- One half of a toy robot's lower leg. It holds the knee rigid and traps a soft foot.
- Datum: knee pin's axis; x outward, y up, z along the pin. This half lies on +z and closes on z = 0.
- Thigh: a 7 mm pin reaches z 7.1. A cross-shaped lug arrives along y = 0 from the thigh's end face at x -13; its bars are 6 wide by 4 high and 3.6 wide by 7 high.
- Foot: centred at x 14.5, with its shoulder at y -33.4. Neck 5 mm across and 1.65 long, under a 6.4 mm head.
- Opposite half: six-sided holes, 2.4 mm over the flats for the first 2.9 mm, at (6.5, -10) and (12.5, -24).
- Neighbouring legs swing close by: stay within z 9.
- Load: 30 N upward on the foot.
- Indoor play; 360,000 a year.

A closed shell is stiff for its weight, and splitting it on z = 0 lets the two halves trap knee and foot without screws. It is moulded in ABS with 1.5 mm walls.

The foot's 30 N acts 14.5 mm outside the pin and tries to turn the knee with 435 N mm. The pin alone cannot resist that. A sleeve 10.6 mm across therefore grips the cross-shaped lug about 11 mm from the pin, where the force is 40 N, shared by both halves. It stops 0.15 mm short of the thigh.

The pin's hole is 7.15 mm and goes right through the outer wall. At the bottom, half of a 5.1 mm hole closes round the foot's neck, and the 1.5 mm wall fits under its head.

Two 2.5 mm pegs, 2.9 long, press into the other half. The shell is 8 mm deep at the knee and narrows to 6 at the foot, inside the room between the legs.

The part in build123d (millimetres):

```python
"""Shin peg half."""

import math
from build123d import *

FULL = 99                       # a blend that takes up half of each side
LIMB_WALL = 1.5
PEG_HOLE, PEG, PEG_LONG, PEG_BOSS = 2.4, 2.5, 2.9, 4.8          # round pegs pressed into six-sided holes; the core pins are tuned at try-out
LINE = 0.25                     # depth of panel lines
KNEE = 62.5
KNEE_PIN = 7
LUG, LUG_BLADE = (6, 4), (3.6, 7)      # width and height of the two bars of its cross
THIGH = [(-2, 0), (-2, 5), (3, 6.5), (7.3, 6.5), (8, 11.2), (11.5, 11.5), (12, 12.7), (48.7, 10.3), (49.5, 0)]
SHIN = [(-11, 10), (-11, -7), (-1, -18), (8.5, -33.4), (20.5, -33.4), (16, -12), (8.5, 12)]
SHIN_THICK = (8, 6)
FOOT_AT = (14.5, -33.4)


def polar(r, degrees, about=(0, 0)):
    return about[0] + r * math.cos(math.radians(degrees)), about[1] + r * math.sin(math.radians(degrees))


def inset(outline, d):
    """The outline with every side moved inward by d."""
    points = [Vector(*p) for p in outline]
    turn = math.copysign(1, sum(a.cross(b).Z for a, b in zip(points, points[1:] + points[:1])))
    normals = [Vector(0, 0, turn).cross(b - a).normalized() for a, b in zip(points, points[1:] + points[:1])]
    moved = [p + (normals[i - 1] + normals[i]) * (d / (1 + normals[i - 1].dot(normals[i]))) for i, p in enumerate(points)]
    return [(p.X, p.Y) for p in moved]


def rounded(outline, r=0.0, z=0.0):
    """A closed wire through the outline; r is the radius of all corners, or of each."""
    points, runs = [Vector(*p, z) for p in outline], []
    for i, p in enumerate(points):
        radius, a, b = r[i] if isinstance(r, (tuple, list)) else r, points[i - 1] - p, points[(i + 1) % len(points)] - p
        half = math.radians(a.get_angle(b)) / 2
        leg = min(radius / math.tan(half), 0.45 * a.length, 0.45 * b.length)
        middle = (a.normalized() + b.normalized()).normalized() * (leg * (1 - math.sin(half)) / math.cos(half)) if radius else None
        runs.append((p + a.normalized() * leg, p + middle, p + b.normalized() * leg) if radius else (p,))
    edges = []
    for run, after in zip(runs, runs[1:] + runs[:1]):
        edges += [Edge.make_three_point_arc(*run)] if len(run) > 1 else []
        edges.append(Edge.make_line(run[-1], after[0]))
    return Wire(edges)


def prism(outline, z0, z1, r=0.0, draft=1.0):
    """A drafted extrusion: the outline lies at its root z0 and shrinks toward z1."""
    if not draft:
        return Solid.extrude(Face(rounded(outline, r, z0)), (0, 0, z1 - z0))
    return Solid.make_loft([rounded(outline, r, z0), rounded(inset(outline, abs(z1 - z0) * math.tan(math.radians(draft))), r, z1)], True)


def oblong(x0, x1, y0, y1):
    return [(x0, y0), (x1, y0), (x1, y1), (x0, y1)]


def block(x0, x1, y0, y1, z0, z1, r=0.0, draft=1.0):
    return prism(oblong(x0, x1, y0, y1), z0, z1, r, draft)


def brick(x0, x1, y0, y1, z0, z1):
    return block(x0, x1, y0, y1, z0, z1, draft=0)


def post(x, y, z0, z1, d, draft=1.0):
    """A boss, or a core pin, of diameter d at its free end z1."""
    at, long = Plane((x, y, z0), x_dir=(0.6, 0.8, 0), z_dir=(0, 0, z1 - z0)), abs(z1 - z0)
    return Solid.make_cone(d / 2 + long * math.tan(math.radians(draft)), d / 2, long, at) if draft else Solid.make_cylinder(d / 2, long, at)


def pin(x, y, z0, z1, d, lead=0.0):
    """A cylinder, with a lead-in chamfer at its end z1."""
    if not lead:
        return post(x, y, z0, z1, d, 0)
    long = abs(z1 - z0)
    return Plane((x, y, z0), x_dir=(0, 0, z1 - z0), z_dir=(0.6, 0.8, 0)) * turned([(0, 0), (0, d / 2), (long - lead, d / 2), (long, d / 2 - lead), (long, 0)])


def turned(profile, r=0.0):
    """A profile (x, radius) revolved about X."""
    radii = [r if p[1] else 0 for p in profile] if not isinstance(r, (tuple, list)) else r
    return Solid.revolve(Plane((0, 0, 0), x_dir=(1, 0, 0), z_dir=(0, 0.8, 0.6)) * Face(rounded(profile, radii)), 360, Axis.X)


def half(side, z=0.0):
    return brick(-150, 150, -150, 150, z, z + side * 150)


def one(shape):
    """The result of a boolean as one shape."""
    return Compound(shape) if isinstance(shape, list) else shape


def less(shape, *tools):
    return one(shape.cut(*tools))


def common(a, b):
    return one(a.intersect(b))


def spans(points, blend, closed):
    """Control points of the straight runs and the rounded corners of a polygon."""
    n, out = len(points), []
    leg = lambda i, j: points[i] + (points[j] - points[i]) * (0.5 if blend[i] == FULL else min(blend[i] / (points[j] - points[i]).length, 0.45))
    for i in range(n):
        j = (i + 1) % n
        if blend[i]:
            out.append([leg(i, i - 1), points[i], leg(i, j)])
        if (closed or j) and not blend[i] == blend[j] == FULL:
            out.append([leg(i, j), leg(j, i)])
    return out


def patches(strips, blend):
    """A solid of smooth faces through strips of two or three rings, closed flat at both ends."""
    strips = [[spans(ring, blend, True) for ring in strip] for strip in strips]
    faces = [Face.make_bezier_surface(list(net)) for strip in strips for net in zip(*strip)]
    caps = [Face(Wire([Edge.make_bezier(*s) for s in ring])) for ring in (strips[0][0], strips[-1][-1])]
    return Solid(Shell(faces + caps))


def pillow(outline, blend, high, edge, sink=0.0, draft=1.5):
    """A flat-topped half shell's body on z = 0, with drafted sides and a rounded edge; its height and the edge's radius vary with (x, y)."""
    rings = []
    for p, q in zip(outline, inset(outline, 1)):
        top, r, lean = high(*p) - sink, max(edge(*p) - sink, 0.6), math.tan(math.radians(draft))
        foot, side, corner, flat = (Vector(*p) + (Vector(*q) - Vector(*p)) * (sink + d) for d in (0, lean * (top - r), lean * top, lean * top + r))
        heights = (-1.0 if sink > 0 else 0, top - r, high(corner.X, corner.Y) - sink, high(flat.X, flat.Y) - sink)
        rings.append([v + Vector(0, 0, z) for v, z in zip((foot, side, corner, flat), heights)])
    rings = list(zip(*rings))
    return patches([rings[:2], rings[1:]], blend)


def pegs(spots, side, z=0.0):
    """Pegs that stand out of the half on that side."""
    return [pin(x, y, z + side, z - side * PEG_LONG, PEG, 0.3) for x, y in spots]


def six_sided(profile):
    """A peg's hole along Z, through (z, half its width over the flats). The round peg touches only the six flats, and crushes them."""
    return Solid.make_loft([Wire.make_polygon([(*polar(r / math.cos(math.radians(30)), 15 + 60 * k), z) for k in range(6)]) for z, r in profile], True)


def sockets(spots, side, deep, z=0.0):
    """Holes for pegs in the half on that side: a straight seat with a lead-in, cored on to the wall."""
    seat, r = PEG_LONG, PEG_HOLE / 2
    hole = six_sided([(-1, r + 0.4), (-0.1, r + 0.25), (0.3, r), (seat, r), (deep, r - 0.02 * (deep - seat))])
    return [Plane((x, y, z), z_dir=(0, 0, side)) * hole for x, y in spots]


SHIN_PEGS = [(6.5, -10), (12.5, -24)]


def shin_skin(depth=0.0):
    down = lambda knee, foot: lambda x, y: knee + (foot - knee) * y / FOOT_AT[1]
    return pillow(SHIN, (FULL, 6, FULL, 2, 2, FULL, FULL), down(*SHIN_THICK), down(5.4, 2.4), depth)


def shin_notches():
    """Where the thigh's lug and the foot's neck pass the wall."""
    lug = [block(THIGH[-1][0] - KNEE - 1, -5, -h / 2 - 0.12, h / 2 + 0.12, -1, w / 2 + 0.1) for w, h in (LUG, LUG_BLADE)]
    return [*lug, Pos(*FOOT_AT) * Rot(0, 0, -90) * turned([(-3, 0), (-3, 2.55), (1, 2.55), (1, 0)])]


with_pegs = True

neck = THIGH[-1][0] - KNEE + 0.15
line = prism([(-5, -21), (30, -13), (30, -12.4), (-5, -20.4)], -1, 12, 0, 0)
pads = [prism([(-4, 6), (6, 5), (9, -9), (24, -9), (24, 16), (-4, 16)], -1, 3.2), block(14, 26, -26, -21, -1, 1.7)]
with BuildPart() as shell:
    add(shin_skin())
    add(common(turned([(neck, 0), (neck + 0.3, 5.3), (-7.5, 5.3), (-7.5, 0)]), half(1)))
    add(less(line, shin_skin(LINE)), mode=Mode.SUBTRACT)
    add([common(pad, shin_skin(-0.3)) for pad in pads])
    add(less(shin_skin(LIMB_WALL), *[post(x, y, 10, -2, 3.6 if with_pegs else PEG_BOSS) for x, y in SHIN_PEGS]), mode=Mode.SUBTRACT)
    add(shin_notches() + [pin(0, 0, 3, 12, KNEE_PIN + 0.15), post(0, 0, 12, SHIN_THICK[0] - 0.7, KNEE_PIN + 1.2, 20)], mode=Mode.SUBTRACT)
    add(pegs(SHIN_PEGS, 1) if with_pegs else sockets(SHIN_PEGS, 1, 5), mode=Mode.ADD if with_pegs else Mode.SUBTRACT)

result = shell.part
```
